Please draw the body of a fanless robot motor. Millimetres from its front face:

- The stator's iron, 174.9 across, lies from 19 to 91, with a notch for a round-ended key, 8 wide and 63 long, that stands 2 proud. Windings, 165 across, reach from 10 to 100.
- The front shield and the rear cap are 206 across, with sealed 180 spigots 7 long. The cap's face is at 155.
- Through the shield come eight M6 bracket screws on a 192 circle from 22.5°, four M5 at 45° and a 6 mm dowel at the bottom. The cap brings sixteen M4 on a 188 circle from 11.25°, and a 6 mm dowel at one side, at 180° on the 192 circle.
- A round terminal box, 68 across, sits on top at 118. Leads and an earth connection pass beneath it. Four M4 screws hold it, on a 58 circle, 30° either side of the crosswise line.

The stator reacts 90 Nm and sheds about 200 W. We want to pressure-test the seals. Twelve a year.

Heat has to leave through the wall, so the stator is bonded along its whole iron into a 175 mm bore in 6061, which conducts well. The heat-conducting epoxy must cure at 120 °C: from 20 to 75 °C the bore outgrows the iron by about 0.11 mm, which would pull a cold-cured bond open. Cured hot, the wall stays shrunk onto it. At twelve a year the body is turned from stock, 206 mm outside and 155 mm long.

A shoulder behind the iron, 169 mm inside, sets the stator's depth and clears the 165 mm windings. The key backs up the bond: 90 Nm at 87.5 mm is 1030 N, over 55 × 2 mm about 9 MPa. Its broached keyway reaches a radius of 89.7 mm, just inside the 180 mm mouths, so the spigots' seals run on unbroken lands.

The wall is 15.5 mm around the stator and 13 mm at the mouths, enough for the M6, M5 and M4 threads and the dowels in the end faces. A flat is milled 6 mm deep for the terminal box, with a 28 mm window for leads and an M4 earth thread. A threaded M5 port serves the pressure test.

The part in build123d (millimetres):

```python
"""Motor housing. Its axis is z, with the front face at z = 134 and the cap's face at 289; y points up, and angles run from x toward y."""

import math
from build123d import *

PITCH = {3: 0.5, 4: 0.7, 5: 0.8, 6: 1, 8: 1.25, 10: 1.5, 16: 2}
CORE = {3: 2.5, 4: 3.3, 5: 4.2, 6: 5, 8: 6.8, 10: 8.5, 16: 14}
LEAD_IN = 0.5
PIN_GRIP, PIN_PLAY = 0.02, 0.03     # a dowel's holes are reamed so much under, and over


def ring_of(radius, count, start=0):
    return [polar(radius, start + 360 * k / count) for k in range(count)]


def polar(radius, angle):
    return radius * math.cos(math.radians(angle)), radius * math.sin(math.radians(angle))


def both_sides(half):
    """An outline or a hole pattern, completed by its mirror image in x."""
    return [*half, *((-x, *rest) for x, *rest in reversed(half))]


PLATE_Z = 104
PLATE_T = 20
PLATE_END = PLATE_Z + PLATE_T
MOTOR_SEAT = 2
SHIELD_Z = PLATE_END - MOTOR_SEAT
HOUSING_Z = SHIELD_Z + 12
CAP_Z = 289
MOTOR_D = 206
MOTOR_BOLT_R, CAP_BOLT_R = 96, 94
FLANGE_SCREWS = ring_of(MOTOR_BOLT_R, 8, 22.5)
SHIELD_SCREWS = ring_of(MOTOR_BOLT_R, 4, 45)
CAP_SCREWS = ring_of(CAP_BOLT_R, 16, 11.25)
FLANGE_TAP, SHIELD_TAP, CAP_TAP = 14, 13, 10
MOTOR_DOWEL, DOWEL_PROUD, CAP_DOWEL_DEPTH = 6, 6, 10
MOTOR_DOWEL_AT, CAP_DOWEL_AT = (0, -MOTOR_BOLT_R), (-MOTOR_BOLT_R, 0)
TEST_PLUG, TEST_PLUG_Z, TEST_PLUG_CLOCK = (5, 10), 246, 210           # a set screw shuts the port at which the seals are tested
STATOR = (136, 175, 90)         # bore, outside, length over the windings
STATOR_Z, WINDING = 144, 9
STATOR_END = STATOR_Z + STATOR[2]
IRON_END = STATOR_END - WINDING
WINDING_D = STATOR[1] - 10
SHOULDER_D, SHOULDER_L = WINDING_D + 4, 4
STATOR_KEYWAY_TOP = STATOR[1] / 2 + 2.2
MOUTH_D, MOUTH_L = 180, 8       # the seals' lands lie outside that keyway
KEY_W = 8
HOUSING_OUT = (HOUSING_Z, [(MOTOR_D, CAP_Z)])
HOUSING_IN = (HOUSING_Z, [(MOUTH_D, HOUSING_Z + MOUTH_L, 1), (STATOR[1], IRON_END), (SHOULDER_D, IRON_END + SHOULDER_L), (STATOR[1], CAP_Z - MOUTH_L), (MOUTH_D, CAP_Z, 1)])
POWER_Z = 252                   # the terminal box stands on top of the housing, over a window for the leads
POWER_FLAT, POWER_WINDOW, POWER_WINDOW_AT = MOTOR_D / 2 - 6, 28, (0, -4.5)
MOTOR_EARTH = (0, 15)
TERMINAL_D = 68
TERMINAL_H = 18
TERMINAL_SCREWS, TERMINAL_TAP = both_sides([polar(29, 30), polar(29, -30)]), 8.5


def contour(steps, edge=LEAD_IN, inside=False):
    """The (diameter, z) corners of turned steps, with each outward corner chamfered; a groove's lips stay sharp."""
    z, rows = steps
    way = -1 if inside else 1
    size = [-math.inf, *(way * row[0] for row in rows), -math.inf]
    groove = [0 < k <= len(rows) and size[k - 1] > size[k] < size[k + 1] for k in range(len(size))]
    points = []
    for k, (d, end, *own) in enumerate(rows, 1):
        first, last = (0 if groove[n] else max(0, min(own[0] if own else edge, (size[k] - size[n]) / 4)) for n in (k - 1, k + 1))
        first, last = (c if c > 0.1 else 0 for c in (first, last))
        points += [(d - way * 2 * first, z), (d, z + first)] if first else [(d, z)]
        points += [(d, end - last), (d - way * 2 * last, end)] if last else [(d, end)]
        z = end
    return points


def half_section(outside, bore=None, edge=LEAD_IN):
    """The sketch to revolve about Z. A bore that ends early is blind."""
    out = contour(outside, edge)
    if bore is None:
        back = [(0, out[-1][1]), (0, out[0][1])]
    elif (floor := bore[1][-1][1]) < out[-1][1]:
        back = [(0, out[-1][1]), *reversed(contour((bore[0], [*bore[1], (0, floor + 1)]), edge, True)[:-4] + [(0, floor)])]
    else:
        back = contour(bore, edge, True)[::-1]
    return Plane.XZ * outline([(d / 2, z, 0) for d, z in out + back])


def outline(corners):
    """A sketch through (x, y, corner radius)."""
    turning = sum(a[0] * b[1] - a[1] * b[0] for a, b in zip(corners, corners[1:] + corners[:1]))
    with BuildSketch() as sketch:
        Polygon(*[c[:2] for c in (corners if turning > 0 else corners[::-1])], align=None)
        for x, y, radius in corners:
            if radius:
                fillet(sketch.vertices().sort_by_distance((x, y, 0))[0], radius)
    return sketch.sketch


def on_face(points, z, up=True):
    """Places for holes at (x, y), on a face at z that looks up or down."""
    return Locations(*[Location((x, y, z), (0 if up else 180, 0, 0)) for x, y in points])


def drill_depth(size, thread):
    return thread + 2 * PITCH[size]


def tapped(size, depth):
    Hole(size / 2, depth)
    Hole(CORE[size] / 2, drill_depth(size, depth))


def reamed(diameter, depth):
    """A blind hole; the drill goes deeper than the reamer."""
    Hole(diameter / 2, depth)
    Hole(round(diameter) / 2 - 0.1, depth + 1)


def keyway(top, z0, z1):
    with Locations((0, 0, z0)):
        Box(top, KEY_W, z1 - z0, align=(Align.MIN, Align.CENTER, Align.MIN), mode=Mode.SUBTRACT)


UP = (Align.CENTER, Align.CENTER, Align.MIN)
UPRIGHT = Rot(X=-90)            # z onto y
TERMINAL_SEAT = Pos(0, POWER_FLAT, POWER_Z) * UPRIGHT
TEST_PLUG_SEAT = Rot(Z=TEST_PLUG_CLOCK) * Location((MOTOR_D / 2, 0, TEST_PLUG_Z), (0, 90, 0))
HOUSING_WALL, FLAT_WALL = (MOTOR_D - STATOR[1]) / 2, POWER_FLAT - STATOR[1] / 2

with BuildPart() as housing:
    revolve(half_section(HOUSING_OUT, HOUSING_IN))
    keyway(STATOR_KEYWAY_TOP, HOUSING_Z + MOUTH_L, CAP_Z - MOUTH_L)
    with on_face([MOTOR_DOWEL_AT], HOUSING_Z, up=False):
        reamed(MOTOR_DOWEL + PIN_PLAY, DOWEL_PROUD + 1)
    with on_face([CAP_DOWEL_AT], CAP_Z):
        reamed(MOTOR_DOWEL - PIN_GRIP, CAP_DOWEL_DEPTH)
    with on_face(FLANGE_SCREWS, HOUSING_Z, up=False):
        tapped(6, FLANGE_TAP)
    with on_face(SHIELD_SCREWS, HOUSING_Z, up=False):
        tapped(5, SHIELD_TAP)
    with on_face(CAP_SCREWS, CAP_Z):
        tapped(4, CAP_TAP)
    with Locations(TERMINAL_SEAT):
        Cylinder((TERMINAL_D + 1) / 2, TERMINAL_H, align=UP, mode=Mode.SUBTRACT)
        with on_face([POWER_WINDOW_AT], 0):
            Hole(POWER_WINDOW / 2, 20)
        with on_face([MOTOR_EARTH], 0):
            Hole(4 / 2, FLAT_WALL + 1)
        with on_face(TERMINAL_SCREWS, 0):
            tapped(4, TERMINAL_TAP)
    with Locations(TEST_PLUG_SEAT):
        Hole(TEST_PLUG[0] / 2, HOUSING_WALL + 1)

result = housing.part
```
